- What it does: closes the right flank of a small drone's body beside and over the battery. It is a visible, coloured piece that the hand grips.
- Datum: x to the right of the centre line, y forward of the rotor square's middle, z up from the floor, in mm.
- Battery: out to x = 13.1, up to z = 23.4.
- It stands on a flat seat at z = 19, out to x = 16.5, from y = -10 to -4.
- An arch of the frame crosses it at y = -9 to -6.35. The opening's corners (x, z) are (16.5, 19), (16.35, 24.4), (14.2, 27.7) and (9.55, 29.45).
- Behind the arch a rail reaches out to x = 9.45. In front, a wall, the front truss, runs along y = 11.5 + 0.75x at its foot, z = 11, and leans 0.6° forward from there up.
- Between the arch and that wall a deck lies at z = 23.8 to 24.6, out to x = 7.2. It is notched from x = 4.6 outward, from the arch to y = -2.4. Above, a hook reaches forward from the arch to y = -2.2, from x = 7.6 to 9.9, with its underside at z = 29.9.
- A 1.4 x 4 screw comes forward through the arch at x = 6.3, z = 26.7.
- It goes in from below.
- Load: 15 N forward, half of a 30 N pull on the battery.
- 200,000 a year.

The piece is a skin, not a structure, and it is seen and touched, so it is moulded in coloured ABS with 1 mm walls.

Its section follows the arch's opening with 0.1 to 0.2 mm to spare at the tightest, and falls away toward both ends. That lets it rise into place from below and pass under the arch in one piece. It passes the front wall's foot with 0.1 mm to spare on its way up. In place it stops 0.2 mm short of the wall at the height of the seat and 0.35 mm short at the top, and the wall backs up the screw under the hand's 15 N.

The inner edge keeps 0.2 mm off the rail and turns down as a lip to z = 25.2, 1.8 mm above the battery. The lip stiffens the free edge.

One lug in front of the arch, 3.8 mm long with a 1.1 mm pilot hole, takes the screw with about 2.9 mm of thread. The seat at z = 19 carries the cover from below, so one screw is enough. The front end is open, as the wall closes it. A band along the top stands 0.35 mm proud.

CAD program (FreeCAD, mm):

```python
"""Right cover."""

import math
import FreeCAD as App
import Part
from FreeCAD import Vector

DRAFT = 0.6
APEX, SWEEP, TRUSS_T, TRUSS_BASE = 12.4, 0.75, 1.5, 5
WAIST_Y = -7
ARCH_T, HAUNCH_T = 1.3, 2.6  # between the rails, and thicker outside them for a landing on its back
SEAM = 19  # where the side covers stand on the battery bay
PILOT = 1.1
COVER_SCREW = (6.3, 26.7)  # (x, z)
WALL, GAP = 1, 0.1
COVER = [(-18, (14.8, SEAM), (14.6, 23), (13, 25.7), (9, 26.6)), (-13, (15.7, SEAM), (15.55, 23.8), (13.7, 26.9), (9, 28.5)), (-7, (16.3, SEAM), (16.2, 24.3), (14.1, 27.5), (9, 29.45)),
         (8, (16.2, SEAM), (15.9, 23.7), (13.5, 27.1), (9, 28.5)), (25, (15, SEAM), (14.4, 23.3), (12.1, 26), (9, 26.6))]
COVER_EDGE = [(9.65, -20), (9.65, -6.2), (8.4, -6.2), (8.4, 11.3), (7.5, 13.5), (7.5, 26)]  # (x, y) of the inner edge
COVER_LIP, COVER_RIB_X, COVER_RIB_H = 25.2, 10.2, 0.35


def slope(degrees):
    return math.tan(math.radians(degrees))


def across(axis, at, point):
    """A point on the plane across an axis. Outlines on it are (x, z) or (x, y)."""
    return Vector(point.x, at, point.y) if axis == "y" else Vector(point.x, point.y, at)


def outline(axis, at, points, radius=0, grow=0):
    """A flat counterclockwise outline with rounded corners, grown or shrunk all round."""
    points = [Vector(*point) for point in points]
    corners = []
    for a, b, c in zip([points[-1], *points], points, [*points[1:], points[0]]):
        u, v = (b - a).normalize(), (c - b).normalize()
        corner = b + Vector(u.y + v.y, -u.x - v.x) * (grow / (1 + u.dot(v)))
        if radius:
            half = math.acos(u.dot(v)) / 2
            reach = radius * math.tan(half)
            middle = corner + (v - u).normalize() * (radius * (1 / math.cos(half) - 1))
            corners.append([across(axis, at, p) for p in (corner - u * reach, middle, corner + v * reach)])
        else:
            corners.append([across(axis, at, corner)])
    edges = []
    for corner, following in zip(corners, [*corners[1:], corners[0]]):
        if radius:
            edges.append(Part.Arc(*corner).toShape())
        edges.append(Part.LineSegment(corner[-1], following[0]).toShape())
    return Part.Wire(edges)


def drafted(points, bottom, top, angle=DRAFT):
    """An upright prism whose sides lean in toward its top."""
    lean = abs(top - bottom) * slope(angle)
    return Part.makeLoft([outline("z", z, points, 0, grow) for z, grow in ((bottom, 0), (top, -lean))], True, True)


def rectangle(u0, u1, v0, v1):
    return [(u0, v0), (u1, v0), (u1, v1), (u0, v1)]


def truss_y(x, side=0, z=TRUSS_BASE):
    """|y| on a front or rear truss: side 1 is its outer face, -1 its inner face."""
    return APEX + SWEEP * x + side * (TRUSS_T / 2 - (z - TRUSS_BASE) * slope(DRAFT)) * math.hypot(1, SWEEP)


def cover_body(wall=0, lift=0):
    """The right side cover as a solid, or with wall the room in it."""
    sections = []
    for y, foot, hip, shoulder, crown in COVER:
        low = (foot[0] + (foot[0] - hip[0]) * 4 / (hip[1] - foot[1]), foot[1] - 4)
        points = [low, hip, shoulder, crown, (3, crown[1] + 0.3), (3, low[1])]
        sections.append(outline("y", y, [(x, z + lift) for x, z in points], 1.6 - wall, -wall))
    return Part.makeLoft(sections, True, True)


def cover_plan(hollow=False):
    """What the right cover may fill, seen from above: its inner edge, its tail, and its end at the front truss, where it is open."""
    edge = [(x, y + 1.2 * (hollow and y < 0)) for x, y in COVER_EDGE[1:-1]]
    tail, x = COVER[0][0] + 0.3, COVER_EDGE[-1][0]
    front = lambda x: truss_y(x, -1, 11) - GAP + 2.5 * hollow
    return [(18, tail), (18, front(18)), (x, front(x)), *reversed(edge), (COVER_EDGE[0][0], tail)]


def cover_room(wall=WALL):
    plan = Part.makeLoft([outline("z", z, cover_plan(True), 0, -wall - lean) for z, lean in ((14, 0), (31, 17 * slope(DRAFT)))], True, True)
    return cover_body(wall).common(plan)


def cover_clearance():
    """Keeps the cover off the battery and the bay."""
    points = [(0, 10), (20, 10), (20, SEAM), (13.5, SEAM), (13.4, 23.7), (11.9, COVER_LIP), (0, COVER_LIP)]
    return Part.Face(outline("y", -30, points)).extrude(Vector(0, 60, 0))


def cover_pilot():
    x, z = COVER_SCREW
    return Part.makeCylinder(PILOT / 2, 4.6, Vector(x, WAIST_Y, z), Vector(0, 1, 0))


def make_right_cover():
    x, z = COVER_SCREW
    raised = cover_body(0, COVER_RIB_H)
    rib = raised.common(drafted([(5, -5.9), (COVER_RIB_X, -5.9), (COVER_RIB_X + 0.2, 8), (COVER_RIB_X - 0.2, 26), (5, 26)], 24, 32, 2))
    tail_rib = raised.common(drafted(rectangle(5, COVER_RIB_X + 0.3, COVER[0][0] - 1, WAIST_Y - HAUNCH_T), 24, 32, 2))  # the rib runs on behind the arch
    cover = cover_body().fuse(rib).fuse(tail_rib)
    cover = cover.common(drafted(cover_plan(), SEAM - 1, 31))
    cover = cover.fuse(drafted(rectangle(x - 1.5, 9.2, WAIST_Y + ARCH_T / 2 - 0.07, -2.6), COVER_LIP, z + 1.5))  # lug for the screw
    return cover.cut([cover_room(), cover_clearance(), cover_pilot()]).removeSplitter()


result = make_right_cover()
Part.show(result)
```
